- Top cover of an arm's slewing drive. It turns ±120° about a fixed shaft and keeps sludge away from an angle sensor below.
- Datum: the drive's end cap, a flat face 136 across, z = 0.
- Sixteen M8 screws on a 59 mm radius pass through lid and end cap into the drive. At each, the end cap's face is counterbored 14 across and 5.3 deep, and the lid spans that hole. Oil pressure loads each with up to 8.5 kN.
- An O-ring of 3 mm cord lies in the end cap in a groove 92 to 100 across and 2.1 deep.
- The fixed shaft is 45 mm across and ends at z = 12.8, with two hose fittings on top. A 45 x 62 x 8 shaft seal runs on it.
- A hose post with an M6 stud, 9 long, stands on the lid at x = 30, y = 29.
- Two a year.

A static ring seals outside, a rotary lip inside, and the screws hold both lid and end cap. All of that is round, so the lid is turned from both sides in titanium grade 2, which stands the sludge unpainted and is light.

It is 16 mm high. The heads sink 8.5 mm, and the 7.5 mm below them bears the screws' tightening force. At 17 kN each, twice the oil's load, so that the joint stays shut, that is about 56 MPa of shear; titanium grade 2 yields in shear at about 160. Only the outer rim touches the end cap. Inside 100 mm across, the underside stands back 0.3 mm, so the 3 mm O-ring is squeezed to 2.4.

The shaft seal is pressed into a pocket 62 across and 8 deep from below. Above it the opening narrows to 47 mm, which stops the seal and lets the hoses out.

The post's M6 thread is blind, with about 4 mm of metal under the drill, so no water can follow it to the sensor.

The part in build123d (millimetres):

```python
"""Turret lid."""

from collections import namedtuple
from math import cos, hypot, radians, sin
from build123d import *

UP = (0, 0, 1)
PX = (1, 0, 0)
UNDER = (Align.CENTER, Align.CENTER, Align.MAX)
PITCH = {2.5: 0.45, 3: 0.5, 4: 0.7, 5: 0.8, 6: 1, 8: 1.25, 10: 1.5, 12: 1.75, 14: 1.5, 16: 1.5}
TAP_DRILL = {2.5: 2.05, 3: 2.5, 4: 3.3, 5: 4.2, 6: 5, 8: 6.8, 10: 8.5, 12: 10.2, 14: 12.5, 16: 14.5}
CLEAR = {3: 3.4, 4: 4.5, 5: 5.5, 6: 6.6, 8: 9, 10: 11, 12: 13.5}
SINK = {4: 7.6, 5: 9.5, 6: 11, 8: 14, 10: 17, 12: 20}
Vane = namedtuple("Vane", "name outside bore barrel flange spigot hub journal bush cord recess face_ring thrust thrust_seat vane tip stop dowel_at screw screw_r hexagon shoulder end gallery port")
LARGE = Vane("Large", 136, 102, 104, 11.2, 16, 52, 45, 14, 3, 76, 92, (80, 89), 1.2, 16, 5, 137, (40.5, 9), 8, 59, 35, 63.5, 76, 10, 4)
CAP_SCREWS = 16
FACE_GAP = 0.3
LID_H, LID_SEAL = 16, (62, 8)
CLIP_POST_AT = (30, 29)
CLIP_POST_STUD = 9


def facing(point, way):
    """A place at the point, with its z along the way."""
    return Plane(point, PX if way[2] else (-way[1], way[0], 0), way).location


def level(z, spots):
    return [(x, y, z) for x, y in spots]


def polar(r, angle):
    return (r * cos(radians(angle)), r * sin(radians(angle)))


def ring(r, count, start=0):
    return [polar(r, start + 360 * k / count) for k in range(count)]


def drill(points, d, depth, way=UP):
    """Plain holes into the face that looks along the way."""
    with Locations(*[facing(p, way) for p in points]):
        Cylinder(d / 2, depth, align=UNDER, mode=Mode.SUBTRACT)


def tap(points, d, depth, way=UP):
    """Blind threads, with room for the tap below them."""
    drill(points, d, depth, way)
    drill(points, TAP_DRILL[d], depth + 2 * PITCH[d], way)


def counterbore(points, d, sunk, depth, way=UP):
    drill(points, CLEAR[d], depth, way)
    drill(points, SINK[d], sunk, way)


def eased(corners):
    """A turned outline (r, z); a third number chamfers that corner."""
    out = []
    for before, corner, after in zip([corners[-1], *corners], corners, [*corners[1:], corners[0]]):
        if len(corner) == 2:
            out.append(corner)
            continue
        for other in (before, after):
            share = corner[2] / hypot(other[0] - corner[0], other[1] - corner[1])
            out.append((corner[0] + (other[0] - corner[0]) * share, corner[1] + (other[1] - corner[1]) * share))
    return out


def half_section(corners):
    with BuildSketch(Plane.XZ) as section:
        Polygon(*eased(corners), align=None)
    return section.sketch


def cap_screws(v):
    return ring(v.screw_r, CAP_SCREWS, 180 / CAP_SCREWS)


LID = [(LID_SEAL[0] / 2, FACE_GAP, 0.5), (LARGE.bore / 2 - 1, FACE_GAP), (LARGE.bore / 2 - 1, 0), (LARGE.outside / 2, 0, 0.5), (LARGE.outside / 2, LID_H, 1.5), (LARGE.journal / 2 + 1, LID_H, 1),
       (LARGE.journal / 2 + 1, FACE_GAP + LID_SEAL[1]), (LID_SEAL[0] / 2, FACE_GAP + LID_SEAL[1])]

with BuildPart() as lid:
    revolve(half_section(LID), Axis.Z)
    counterbore(level(LID_H, cap_screws(LARGE)), 8, 8.5, LID_H)
    tap([(*CLIP_POST_AT, LID_H)], 6, CLIP_POST_STUD + 0.5)  # for the hose clip's post

result = lid.part
```
